The lower bone of a robot's index or ring finger, between knuckle and middle joint. Datum: knuckle axis; −y to the palm, z toward the tip.

Requirements:
- Turns 0 to 85° on a 3 mm pin about a fork 11.7 mm wide over its bush flanges.
- At 2° past open, a horn on the fork, 6.8 mm wide, stops it at y 5 to 6.8, z = 9.
- A drive link with a head 11.8 mm wide pulls at (−6.4, 9.6) on a 2.5 mm pin with 140 N, 160 N peak, and comes from the palm side.
- The fingertip's ears, 11.7 mm over flanges, turn about 82° toward the palm on a 3 mm pin at (0, 40).
- A bar 3 mm wide crosses inside from (3.3, 4.2) to (−4.6, 43).
- A spring leg needs a wall to rest on at y = 5, below the upper joint.
- A flat sensor tail passes inside and must be guided at mid-length.
- The next finger's axis is 19 mm away.
- Visible and often knocked; 300 a year.

The bar, the drive link and the tail all pass through this piece, so it is a hollow box with open ends. I mill it from 7075-T6 and polish it, with outer edges rounded to 1.5 mm.

It is 16 mm wide. The inside is 12 mm, which leaves cheeks of 2 mm and 0.3 mm of play at both joints. The crank pin then presses on the cheeks with 140 / (2 × 2 × 2.5) = 14 MPa.

The back wall's inner face lies at y = 5, where the spring's leg rests. The wall's lower end, at z = 9, meets the fork's horn, so the stop needs no extra piece.

The front is open up to z = 12.8 for the drive link, and from 31.5 upward so the tip can fold in. The wall between ties the cheeks together.

A second 2.5 mm cross pin, at (−4, 21), guides the sensor's tail. The knuckle pin slips in; the other three are pressed.

The model, in OpenSCAD:

```openscad
// First link.

$fn = 96;

PRESS = 0.02;
LEAD_IN = 0.25;
PIVOT_D = 3;
PIN_D = 2.5;  // hardened ISO 8734 dowels, m6, pressed into holes reamed under size
LINK_W = 16;
LINK_GAP = 12;
LINK_FRONT = -9;
LINK_HUB = 7;
LINK_EDGE = 1.5;
LINK_TOP_HUB = [1.3, 5.2];  // set back from the middle joint, radius
WINDOW_Z = 12.8;
NOTCH_DROP = 8.5;
GUIDE_Y = -4;
CRANK = [-6.4, 9.6];
LINK_BACK = 5;   // inside of the link's back wall
LINK_NOTCH = 9;  // and its lower end

length = 40;

side = LINK_W / 2;
gap = LINK_GAP / 2;
notch = length - NOTCH_DROP;
eps = 0.01;

// A disc across the link at (y, z), with rounded rims.
module disc(y, z, r) {
    translate([0, y, z])
        rotate([0, 90, 0])
            rotate_extrude()
                polygon(concat(
                    [[0, -side]],
                    [for (a = [-90 : 3.75 : 0])
                        [r - LINK_EDGE + LINK_EDGE * cos(a), -side + LINK_EDGE + LINK_EDGE * sin(a)]],
                    [for (a = [0 : 3.75 : 90])
                        [r - LINK_EDGE + LINK_EDGE * cos(a), side - LINK_EDGE + LINK_EDGE * sin(a)]],
                    [[0, side]]
                ));
}

// A rectangle from x[0] to x[1] and y[0] to y[1], with corner radius r.
module patch(x, y, r) {
    hull()
        for (cx = [x[0] + r, x[1] - r], cy = [y[0] + r, y[1] - r])
            translate([cx, cy])
                circle(r);
}

// A front view (x, z), drawn out from y0 to y1.
module through(y0, y1) {
    translate([0, y1, 0])
        rotate([90, 0, 0])
            linear_extrude(y1 - y0)
                children();
}

// A plan (x, y), drawn out from z0 to z1.
module upward(z0, z1) {
    translate([0, 0, z0])
        linear_extrude(z1 - z0)
            children();
}

// A hole across the link at (y, z). mouth: the diameter of a 90 degree countersink.
module hole(y, z, d, mouth = 0) {
    translate([side, y, z])
        rotate([0, -90, 0]) {
            translate([0, 0, -eps])
                cylinder(d = d, h = LINK_W + 2 * eps);
            if (mouth > 0)
                translate([0, 0, -eps])
                    cylinder(r1 = mouth / 2 + eps, r2 = d / 2, h = (mouth - d) / 2 + eps);
        }
}

// A reamed hole with its lead-in.
module seat(y, z, d) {
    hole(y, z, d, mouth = d + 2 * LEAD_IN);
}

difference() {
    hull() {
        disc(0, 0, LINK_HUB);
        disc(LINK_TOP_HUB[0], length, LINK_TOP_HUB[1]);
        disc(LINK_FRONT + 3, notch - 1.5, 3);
        disc(LINK_FRONT + 3, 8, 3);
    }

    upward(-10, length + 10) patch([-gap, gap], [LINK_FRONT + 1.5, LINK_BACK], 3.3);
    through(-12, 12) patch([-gap, gap], [-15, LINK_NOTCH], 2.5);
    through(-12, -4) patch([-gap, gap], [0, WINDOW_Z], 1.3);
    through(-12, 12) patch([-gap, gap], [length - 7, length + 15], 2.5);
    through(-12, -4) patch([-gap, gap], [notch, length + 15], 5);

    seat(0, 0, PIVOT_D);
    seat(0, length, PIVOT_D - PRESS);
    for (p = [CRANK, [GUIDE_Y, length / 2 + 1]])
        hole(p[0], p[1], PIN_D - PRESS);
}
```
